Two nested springs in a door closer need a movable seat. Measure from the collar of the adjusting screw, where the seat's travel begins.

The screw is M8 × 1.25, left-handed, 24 mm long from its Ø16 collar. It turns but doesn't move along. The seat must move 13 mm along it without turning, then stop against the housing, whose room narrows from Ø31.5 to Ø30.2 at 16.5 mm. A round-bottomed keyway, Ø6.35, runs along that room with its centre 13.9 mm from the axis.

The outer spring is 29.2 mm across, of 4.8 mm wire, and pushes with up to 1,700 N. The inner one is 18.4 mm across with a 12.2 mm bore, and adds 750 N. Everything runs in oil. 100,000 a year are needed.

A flange with a hub does the job in one piece of C10C: the hub is extruded, the flange upset, and the trimming die leaves a 6 mm round lug that runs in the keyway.

The flange is 31.2 mm across. It slides in the 31.5 mm room and stops on the step to 30.2. At 3.5 mm thick it reaches that step after exactly 13 mm.

Taken as a plain cantilever from the hub, the flange bends at no more than about 170 MPa: 342 N mm per mm of hub edge × 6 / 3.5².

The hub, 11.5 mm across, centres the inner spring and brings the length to 10 mm. That gives the M8 thread over 9 mm of grip, more than one diameter. Counting half of that as metal, its shear is 2,450 / (π × 8 × 4.5) = 22 MPa.

The model, in FreeCAD:

```python
"""Spring plate."""

import FreeCAD as App
import Part
from FreeCAD import Vector

NOSE_D = 11.5
PLATE_D, PLATE_T, PLATE_L = 31.2, 3.5, 10  # it stops on the screw's collar and on the step down to the bore
KEY_AT = (9.8, -9.8)
KEY_D = 6
SCREW_D = 8

key = Part.makeCylinder(KEY_D / 2, PLATE_T, Vector(*KEY_AT, 0))
hub = Part.makeCylinder(NOSE_D / 2, PLATE_L - PLATE_T, Vector(0, 0, PLATE_T))
hub = hub.makeChamfer(0.5, [e for e in hub.Edges if e.BoundBox.ZMin > PLATE_L - 0.01])

plate = Part.makeCylinder(PLATE_D / 2, PLATE_T).multiFuse([key, hub])
bore = Part.makeCylinder(SCREW_D / 2, PLATE_L)
countersink = Part.makeCone((SCREW_D + 1.5) / 2, SCREW_D / 2, 1.5 / 2)
plate = plate.cut(bore.fuse(countersink)).removeSplitter()

result = plate
Part.show(result)
```
